The two rear wheel units of a heavy platform hang from an axle that swings on one central pin. Two upright plates, joined by a 110 mm tube round the pin, form the axle.

Requirements, measured from the pin's axis:
1. The pin is 70 mm; it turns less than 1 degree each way in a bush of 80 mm outside diameter and 30 mm length.
2. Wheel-unit seats, 225 mm long, are centred at x = ±575, their tops 179 mm down. Each pushes up with 39 kN.
3. Motors 130 mm wide lie below, centred at x = ±138. Their tops are 150 mm down and rise by 26 mm as the units rock.
4. Frame webs at x = ±440 to ±455 leave room only up to 60 mm above the pin.
5. Sliding pads sit at x = ±570, 125 mm down, each on two M6 screws 44 mm apart.
6. Both pin bores must line up. Twelve plates a year.

Bending is greatest at the pin: 39 kN x 575 mm = 22.4 kN m. A plate 220 mm high and 30 mm thick, less the 80 mm bore, sees 97 MPa, which S355 carries easily. The thickness also equals the bush's length. The bush bears 78 kN on 70 x 30 mm, or 37 MPa.

The full height runs to x = ±260. Its lower edge, 110 mm below the pin, leaves 14 mm over a motor at its highest. Further out the plate drops to the seats. Its top is only 13 mm above the pin at x = 440, so it passes under the frame webs with 47 mm to spare.

The outline is plasma-cut and the plate is welded to the tube. Only then are both bores cut in line, since welding would pull finished bores out of true. Four 9 mm holes round the pin hold the boring rig. Four M6 threads take the sliding pads.

CAD program (CadQuery, mm):

```python
"""Swing plate. x runs across from the pin's axis, y up from the floor: the pin's axis is at y = 465."""

import cadquery as cq

WHEEL_X = 575
WHEEL_R = 250
BOGIE_DEPTH = 140
PIVOT_Z = WHEEL_R - BOGIE_DEPTH / 2
BLOCK_TOP = 76
TRUNNION_SEAT, SEAT_Z = (225, 100, 40), PIVOT_Z + BLOCK_TOP  # a wheel unit meets the ends of its seat after rocking 3 degrees
SWING_Z, SWING_T, SWING_HALF, SWING_HALF_DEPTH, SWING_GAP = 465, 30, 630, 110, 10  # the gap between the axle's seats and the frame above them ends its swing
SWING_BUSH_D = 80
SEAT_END = WHEEL_X + TRUNNION_SEAT[0] / 2
RUB_AT = (570, 340)
RUB_SCREW = 22
BORING_HOLES = [(x, SWING_Z + z) for x in (-125, 125) for z in (-60, 60)]  # for the rig that bores the plates in line
CLEAR = {3: 3.4, 4: 4.5, 5: 5.5, 6: 6.6, 8: 9, 10: 11, 12: 13.5, 16: 17.5, 20: 22}

SWING_SEAT_T = TRUNNION_SEAT[2] - SWING_GAP
RUB_SCREWS = [(-RUB_SCREW, 0), (RUB_SCREW, 0)]
SWING_TAPS = [(s * RUB_AT[0] + x, RUB_AT[1]) for s in (-1, 1) for x, _ in RUB_SCREWS]
SWING_TAP_D = 6


def swing_outline():
    foot, low, high = SEAT_Z + SWING_SEAT_T, SWING_Z - SWING_HALF_DEPTH, SWING_Z + SWING_HALF_DEPTH
    half = [(260, low), (SEAT_END - TRUNNION_SEAT[0], foot), (SWING_HALF, foot), (SWING_HALF, foot + 90), (260, high)]
    return half + [(-x, z) for x, z in half[::-1]]


def make_swing_plate():
    return (
        cq.Workplane("XY")
        .polyline(swing_outline())
        .close()
        .pushPoints([(0, SWING_Z)])
        .circle(SWING_BUSH_D / 2)
        .pushPoints(BORING_HOLES)
        .circle(CLEAR[8] / 2)
        .pushPoints(SWING_TAPS)
        .circle(SWING_TAP_D / 2)
        .extrude(SWING_T / 2, both=True)
    )


result = make_swing_plate()
```
